A shoulder drive's motor housing is open at the top and needs a closure that also carries the angle sensors. Heights are from the housing's top face.

1. Housing: 68 mm bore, five M3 threads on a 75 mm circle. The windings are up to 63 mm across and reach to 0.5 mm below the face.
2. Sensor board: 37 mm in diameter, 1 mm thick, two M2 screws from below, 30 mm apart. Its upper face must lie at +0.7 mm and on the motor's axis, as magnets turn just beneath. Its 2.4 mm lead is soldered on top and leaves sideways.
3. A plastic shell's rim, 1.3 mm thick with a 61 mm hole, lies over this part and needs 0.2 mm of play in height. A 64 mm cap holds it down, with five M2.5 screws on a 54 mm circle.

Loads are only handling and screw forces. The motor warms it to perhaps 80 °C. Quantity: 300 a year.

Sensor position decides this piece. I mill it from 7075 plate, starting with the side that holds both the locating spigot and the board's seats, so they are cut in one set-up.

The plate is 2.5 mm thick and 72 mm across, with five ears for sunk M3 screws. A spigot of 67.95 mm enters the bore by 1 mm and centres the lid. It is hollowed to 65 mm, so it passes outside the windings.

A recess 46 mm across and 1.5 mm deep takes the board. Two 5 mm posts in it end at +0.7 mm and set the board's height. A 22 mm opening above gives the soldered lead room, and a 4 mm wide channel leads it out.

On top a 60.4 mm boss stands 1.5 mm high, which is the rim's thickness and its play. It centres the shell's rim with 0.3 mm all round, gives the cap a metal seat, and makes the M2.5 threads, which lie outside the recess, 4 mm deep.

CAD program (build123d, mm):

```python
"""Motor lid. The housing's top face lies at Z = 50.5."""

import math
from build123d import *

CUTTER_R = 3.5
CAP_D = 64
CAP_Z = 54.5
CAP_CIRCLE = 54
BOLT_CIRCLE, BOLTS, EAR_R = 75, 5, 4.5
STATOR_D = 68
MOTOR_D, LID_Z, LID_SPIGOT, LID_RECESS = 72, (50.5, 53), 49.5, (46, 52)
ENCODER_Z = 50.2
ENCODER_T = 1
ENCODER_HOLES = [(-15, 0), (15, 0)]
WIRE_ANGLE = -70
ADD = Mode.ADD
CUT = Mode.SUBTRACT
CENTRE = [(0, 0)]


def polar(r, angle):
    return r * math.cos(math.radians(angle)), r * math.sin(math.radians(angle))


def circle_of(d, count, start=0):
    return [polar(d / 2, start + 360 * k / count) for k in range(count)]


BOLT_AT, CAP_AT = circle_of(BOLT_CIRCLE, BOLTS, 90), circle_of(CAP_CIRCLE, 5, -90)


def block(x, y, z, mode=ADD, plane=Plane.XY):
    """A box between pairs of limits."""
    (x0, x1), (y0, y1), (z0, z1) = sorted(x), sorted(y), sorted(z)
    add(plane * Solid.make_box(x1 - x0, y1 - y0, z1 - z0, Plane((x0, y0, z0))), mode=mode)


def bosses(d, z, at=CENTRE, mode=ADD, plane=Plane.XY):
    add([plane * Solid.make_cylinder(d / 2, abs(z[1] - z[0]), Plane((x, y, min(z)))) for x, y in at], mode=mode)


def holes(d, z, at=CENTRE, plane=Plane.XY):
    bosses(d, z, at, CUT, plane)


def turned(profile, mode=ADD, at=CENTRE, plane=Plane.XY):
    """A half section of (radius, z) points, revolved."""
    with BuildSketch(Plane.XZ) as half:
        Polygon(*profile, align=None)
    solid = revolve(half.sketch, Axis.Z, mode=Mode.PRIVATE)
    add([plane.location * Pos(x, y) * solid for x, y in at], mode=mode)


def countersinks(d, top, bottom, at, plane=Plane.XY):
    """Clearance holes for ISO 10642 screws of size d, whose heads lie flush at top."""
    head, hole, down = 1.12 * d, d / 2 + 0.2, math.copysign(1, bottom - top)
    turned([(0, bottom), (hole, bottom), (hole, top + down * (head - hole)), (head, top), (0, top)], CUT, at, plane)


def slab(sketch, z, mode=ADD, plane=Plane.XY):
    """A sketch extruded between two heights over a plane."""
    return extrude(plane.offset(z[0]) * sketch, z[1] - z[0], dir=plane.z_dir, mode=mode)


def slots(lines, width):
    """Round-ended strokes along each polyline."""
    with BuildSketch() as s:
        for line in lines:
            for a, b in zip(line, line[1:]):
                SlotCenterPoint((Vector(a) + Vector(b)) / 2, b, width)
    return s.sketch


def on_circle(sketch, r):
    """The corners of a sketch that lie on a circle about its origin."""
    return [v for v in sketch.vertices() if math.isclose(math.hypot(v.X, v.Y), r, abs_tol=0.001) and abs(v.Y) > 0.001]


def lobed(d, at=BOLT_AT, r=EAR_R):
    """A disc with a round ear at each point, blended for the cutter."""
    with BuildSketch() as s:
        Circle(d / 2)
        for p in at:
            add(slots([[(0, 0), p]], 2 * r) if math.hypot(*p) > d / 2 + 3 else Pos(p) * Face(Wire.make_circle(r)))
        fillet(on_circle(s, d / 2), CUTTER_R)
    return s.sketch


under = ENCODER_Z + ENCODER_T
with BuildPart() as p:
    slab(lobed(MOTOR_D), LID_Z)
    bosses(CAP_D - 3.6, (LID_Z[1], CAP_Z))
    bosses(STATOR_D - 0.05, (LID_SPIGOT, LID_Z[0]))
    holes(65, (LID_SPIGOT, LID_Z[0]))
    holes(LID_RECESS[0], (LID_Z[0], LID_RECESS[1]))
    bosses(5, (under, LID_RECESS[1]), ENCODER_HOLES)
    holes(22, (under, CAP_Z))
    slab(slots([[(0, 0), polar(22, WIRE_ANGLE)]], 4), (under, CAP_Z), CUT)  # way out for the encoder's lead
    block((0, 45), (-2, 2), (LID_SPIGOT, LID_Z[1] + 0.3), CUT, Plane.XY.rotated((0, 0, WIRE_ANGLE)))
    countersinks(3, LID_Z[1], LID_Z[0], BOLT_AT)
    holes(2.5, (LID_Z[0], CAP_Z), CAP_AT)
    holes(2, (under, CAP_Z), ENCODER_HOLES)

result = p.part
```
